The underside of a hobby servo needs closing with a cover that keeps the motor in and supports the control board, within 3 mm below the seam. With the seam's centre as datum (X toward the lead, Z up), the case is 22.8 x 11.5 mm with 0.8 mm walls; the motor, 10 mm with 8 mm flats across X, ends at X -6.1, Z 0, with a tail and tags 0.5 mm longer; a 12.4 x 9.6 x 0.8 mm board beside it, wired underneath, is held down by ribs ending at Z 1.45; three 1.0 mm cores leave side by side at the +X end at Z 0 and must not pull out; and four 1 mm screws with heads 1.9 x 0.83 mm enter from below at X ±9.85, Y ±4.25, the two at the +X end through round posts of the case, 2.7 mm in diameter. The 7.5 g servo must survive a 750 mm drop, and 200,000 covers are made each year.

A shallow nylon tray, 1.6 mm deep with a 0.8 mm floor, does all of this in one moulding, parted at the seam and gated under the middle. The hollow clears the motor's tail and tags and leaves space for the wires.

A lip rises 0.5 mm into the case with 0.02 mm of play. It locates the cover and carries the board, which keeps 0.15 mm under the ribs. The motor's seat is sunk 0.2 mm, so a motor that much too long cannot hold the seam open.

The screw heads sit in recesses 0.95 mm deep, just below the surface, with 0.65 mm of nylon under them, or 0.45 mm where the motor's sunk seat reaches the two screws beside it. Half of the lead's notch is here, with a ridge 0.1 mm high; with its twin in the case it squeezes the cores to 0.8 mm.

The model, in FreeCAD:

```python
"""Bottom cover. A shallow tray that shuts the motor in and carries the board on its lip. Z runs up from its underside, so the seam lies at Z 1.6."""

import math
import FreeCAD as App
import Part
from FreeCAD import Vector

MOTOR_X = -6.1
LENGTH, WIDTH, CORNER_R = 22.8, 11.5, 1.0  # at the bottom seam, where the case is widest
DRAFT = 0.5  # degrees on the walls
WALL = 0.8
INSIDE_R = 0.2
BOTTOM_SEAM_Z = 1.6
LIP_W = 0.7
SEAM_PLAY = 0.02
LEAD_IN, LEAD_ANGLE = 0.3, 30  # at the mouth of each fit
SCREW_X, SCREW_Y, SCREW_SEAT_Z = 9.85, 4.25, 0.95
SCREW_CLEAR_D = 1.2
SCREW_RECESS_D = 2.05
POST_R = 1.35
GEAR_DECK_Z = 14.4
MOTOR_D = 10.0
MOTOR_FLATS = 8.0
POCKET_PLAY, MOTOR_END_PLAY, BUSH_PLAY = 0.02, 0.2, 0.04
BOARD_PLAY = 0.15
CORE_D = 1.0
PINCH_R, PINCH_H = 0.3, 0.1
UNDER_DECK_Z = GEAR_DECK_Z - WALL
MOTOR_FLAT_X = MOTOR_X + MOTOR_FLATS / 2
BOARD_Z = BOTTOM_SEAM_Z + CORE_D / 2
NOTCH_W = 3 * CORE_D + 0.2
SCREWS = [(i * SCREW_X, j * SCREW_Y) for i in (-1, 1) for j in (-1, 1)]
CORNERS = [(1, -1), (1, 1), (-1, 1), (-1, -1)]  # counterclockwise


def lean(height, angle=DRAFT):
    """How far a drafted wall leans in over a height."""
    return abs(height) * math.tan(math.radians(angle))


def turn(centre, radius, start, end):
    """An arc round a centre, from one unit direction to another."""
    middle = (start + end).normalize()
    return Part.Arc(centre + start * radius, centre + middle * radius, centre + end * radius)


def closed(curves):
    """A closed wire through the curves, with straight lines across the gaps."""
    edges = []
    for curve, following in zip(curves, curves[1:] + curves[:1]):
        edges.append(curve.toShape())
        if (following.StartPoint - curve.EndPoint).Length > 1e-6:
            edges.append(Part.LineSegment(curve.EndPoint, following.StartPoint).toShape())
    return Part.Wire(edges)


def case_outline(z):
    """The outside of the case at height z."""
    inset = lean(z - BOTTOM_SEAM_Z)
    radius = CORNER_R - inset
    curves = []
    for i, j in CORNERS:
        centre = Vector(i * (LENGTH / 2 - CORNER_R), j * (WIDTH / 2 - CORNER_R), z)
        start, end = Vector(i, 0, 0), Vector(0, j, 0)
        if i * j < 0:
            start, end = end, start
        curves.append(turn(centre, radius, start, end))
    return closed(curves)


def room_outline(z, inset, narrowed=0.0, start=None):
    """The inside of the walls at the seam, round the screw posts, from x = start to the lead's end. It is drawn at height z and narrowed by the lean of its walls."""
    x = LENGTH / 2 - WALL - inset - narrowed
    y = WIDTH / 2 - WALL - inset - narrowed
    post_r = POST_R + inset + narrowed
    round_r = 2 * INSIDE_R - narrowed
    reach = post_r + round_r
    dx = math.sqrt(reach**2 - (y - round_r - SCREW_Y) ** 2)
    dy = math.sqrt(reach**2 - (x - round_r - SCREW_X) ** 2)
    curves = []
    for i, j in CORNERS if start is None else CORNERS[:2]:
        post = Vector(i * SCREW_X, j * SCREW_Y, z)
        by_end = Vector(i * (x - round_r), j * (SCREW_Y - dy), z)
        by_side = Vector(i * (SCREW_X - dx), j * (y - round_r), z)
        from_end = (post - by_end).normalize()
        from_side = (post - by_side).normalize()
        arcs = [
            (by_end, round_r, Vector(i, 0, 0), from_end),
            (post, post_r, from_end * -1, from_side * -1),
            (by_side, round_r, from_side, Vector(0, j, 0)),
        ]
        if i * j < 0:
            arcs = [(centre, radius, b, a) for centre, radius, a, b in reversed(arcs)]
        curves += [turn(*arc) for arc in arcs]
    if start is not None:
        start += narrowed
        curves.append(Part.LineSegment(Vector(start, y, z), Vector(start, -y, z)))
    return closed(curves)


def motor_pocket():
    """The mouth of the motor's pocket, with a channel for each screw beside it."""
    taper = lean(UNDER_DECK_Z - BOTTOM_SEAM_Z)
    z = BOTTOM_SEAM_Z - MOTOR_END_PLAY
    play = POCKET_PLAY + taper
    flats = MOTOR_FLATS + 2 * play
    motor = Part.makeCylinder(MOTOR_D / 2 + play, MOTOR_END_PLAY, Vector(MOTOR_X, 0, z))
    motor = motor.common(
        Part.makeBox(flats, 2 * MOTOR_D, MOTOR_END_PLAY, Vector(MOTOR_X - flats / 2, -MOTOR_D, z))
    )
    width = SCREW_CLEAR_D + 2 * (BUSH_PLAY + taper)
    channels = []
    for x, y in SCREWS[:2]:
        channel = Part.makeBox(
            math.hypot(x - MOTOR_X, y), width, MOTOR_END_PLAY, Vector(MOTOR_X, -width / 2, z)
        )
        angle = math.degrees(math.atan2(y, x - MOTOR_X))
        channels.append(channel.rotated(Vector(MOTOR_X, 0, 0), Vector(0, 0, 1), angle))
        channels.append(Part.makeCylinder(width / 2, MOTOR_END_PLAY, Vector(x, y, z)))
    return motor.multiFuse(channels).removeSplitter()


def well_outline(z, narrowed=0.0):
    """The mouth of the middle case beside the motor, which takes the board and the bottom cover's lip."""
    return room_outline(z, SEAM_PLAY, narrowed, MOTOR_FLAT_X + BOARD_PLAY)


def lead_notch():
    """The lead's way through the bottom seam, with a ridge in each half that pinches the cores by a fifth."""
    x = LENGTH / 2 - WALL / 2
    notch = Part.makeBox(
        5 * WALL, NOTCH_W, CORE_D, Vector(x - 5 * WALL / 2, -NOTCH_W / 2, BOTTOM_SEAM_Z - CORE_D / 2)
    )
    for side in (-1, 1):
        z = BOTTOM_SEAM_Z + side * (CORE_D / 2 + PINCH_R - PINCH_H)
        notch = notch.cut(
            Part.makeCylinder(PINCH_R, NOTCH_W + 2, Vector(x, -NOTCH_W / 2 - 1, z), Vector(0, 1, 0))
        )
    return notch


cover = Part.makeLoft([case_outline(0), case_outline(BOTTOM_SEAM_Z)], True, True)
cover = cover.cut(motor_pocket())

# The lip, with its tapered end
lip_z = BOARD_Z - LEAD_IN
lip = Part.Face(well_outline(BOTTOM_SEAM_Z)).extrude(Vector(0, 0, lip_z - BOTTOM_SEAM_Z))
lip_end = Part.makeLoft(
    [well_outline(lip_z), well_outline(BOARD_Z, lean(LEAD_IN, LEAD_ANGLE))], True, True
)
cover = cover.multiFuse([lip, lip_end]).removeSplitter()

# The room inside, rounded at its floor
room_inset = SEAM_PLAY + LIP_W
room = Part.makeLoft(
    [room_outline(WALL, room_inset, lean(BOARD_Z - WALL)), room_outline(BOARD_Z, room_inset)], True, True
)
room = room.makeFillet(INSIDE_R, [e for e in room.Edges if abs(e.CenterOfMass.z - WALL) < 1e-4])
cover = cover.cut(room)
cover = cover.cut(lead_notch())

for x, y in SCREWS:
    cover = cover.cut(Part.makeCylinder(SCREW_CLEAR_D / 2, BOARD_Z + 2, Vector(x, y, -1)))
    cover = cover.cut(Part.makeCylinder(SCREW_RECESS_D / 2, SCREW_SEAT_Z + 1, Vector(x, y, -1)))

result = cover.removeSplitter()
Part.show(result)
```
